Hold an M8 x 1 inductive switch upright against the side of a gripper, so that a fitter can slide it in from below and clamp it by hand. The barrel measures 7.79 to 7.97 mm over its thread. With the switch's axis as datum, the gripper's wall is 8 mm away and has two M3 threads, 9 mm to one side, one above the other at 10 mm pitch; an overhang closes the space 5 mm above the upper thread, save for an 8.3 mm hole on the switch's axis, in which the barrel slides up 14.9 mm to a stop. The clamp must not crush the barrel or damage its thread. Dry, dusty air at up to 60 °C, with only the cable's pull as load. 600 brackets a year.

Acetal bends enough to clamp and is softer than the barrel's thread, so one slit block does the whole job. At 600 a year it is milled from plate; a mould would be slow to pay back.

The block is 16 x 28 mm and 20 mm high, and fits right up under the overhang. The 7.9 mm bore lies within the barrel's tolerance, and a slit 1 mm wide lets it open for a large barrel and close on a small one. The bore is drilled before the slit is sawn, so the drill does not wander.

Two M3 screws on one side fix the solid half to the wall. The clamp screw sits 9 mm to the other side. It passes the outer leaf and threads into the inner one, so the switch can be loosened while the bracket stays put. All three heads are sunk.

CAD program (build123d, mm):

```python
"""Sensor bracket."""

from collections import namedtuple
from math import radians, tan
from build123d import *

Tapped = namedtuple("Tapped", "d pitch core length depth")  # thread length, and depth of the core hole
SMALL_LEAD_IN = 0.3
DRILL_POINT = 140
CLEAR = {3: 3.4, 5: 5.5, 8: 9, 12: 13.5, 16: 17.5}  # ISO 273, medium
COUNTERBORE = {3: 6, 5: 9, 8: 15, 12: 20, 16: 25}
SENSOR_D = 7.9
BRACKET_T, BRACKET_W, BRACKET_H, BRACKET_R, BRACKET_SLIT = 16, 28, 20, 1, 1
BRACKET_SCREW_Y, BRACKET_SCREW_Z, BRACKET_SCREW_SEAT = 9, 5, 4.5
BRACKET_THREAD = Tapped(3, 0.5, 2.5, 8.2, 9.5)
CLAMP_THREAD = BRACKET_THREAD._replace(length=BRACKET_T, depth=BRACKET_T)
BRACKET_SCREWS = [(BRACKET_SCREW_Y, BRACKET_SCREW_Z), (BRACKET_SCREW_Y, -BRACKET_SCREW_Z)]  # y, z
CLAMP_AT = (-BRACKET_SCREW_Y, 0)


def hole(*steps, lead=0.0, point=False):
    """A stepped hole down from the origin: (diameter, depth) for each step, a lead-in at its mouth, a drill's point at its end."""
    mouth = steps[0][0] / 2
    outline, top = [(0, 0)] + [(mouth + lead, 0)] * bool(lead), lead
    for d, depth in steps:
        if depth > top:
            outline += [(d / 2, -top), (d / 2, -depth)]
            top = depth
    outline.append((0, -top - point * outline[-1][0] / tan(radians(DRILL_POINT / 2))))
    return Solid.revolve(Face(Wire.make_polygon([(r, 0, z) for r, z in outline])), 360, Axis.Z)


def sink(cutter, mouths, outward=(0, 0, 1)):
    """Takes the hole out of the piece at each mouth, in a face that looks outward."""
    with Locations(*[Plane(mouth, z_dir=outward) for mouth in mouths]):
        add(cutter, mode=Mode.SUBTRACT)


RIGHT = (1, 0, 0)

with BuildPart() as bracket:
    with BuildSketch():
        Rectangle(BRACKET_T, BRACKET_W)
        Circle(SENSOR_D / 2, mode=Mode.SUBTRACT)
        Rectangle(BRACKET_SLIT, BRACKET_W, align=(Align.CENTER, Align.MAX), mode=Mode.SUBTRACT)
    extrude(amount=BRACKET_H / 2, both=True)
    fillet(bracket.edges().filter_by(Axis.X), BRACKET_R)
    seat = (COUNTERBORE[3], BRACKET_SCREW_SEAT)
    sink(hole(seat, (CLEAR[3], BRACKET_T), lead=SMALL_LEAD_IN), [(BRACKET_T / 2, y, z) for y, z in BRACKET_SCREWS], RIGHT)
    # The clamp screw passes the outer leaf and draws in the inner one
    clamp_hole = hole(seat, (CLEAR[3], BRACKET_T / 2), (CLAMP_THREAD.d, BRACKET_T), lead=SMALL_LEAD_IN)
    sink(clamp_hole, [(BRACKET_T / 2, *CLAMP_AT)], RIGHT)

result = bracket.part
```
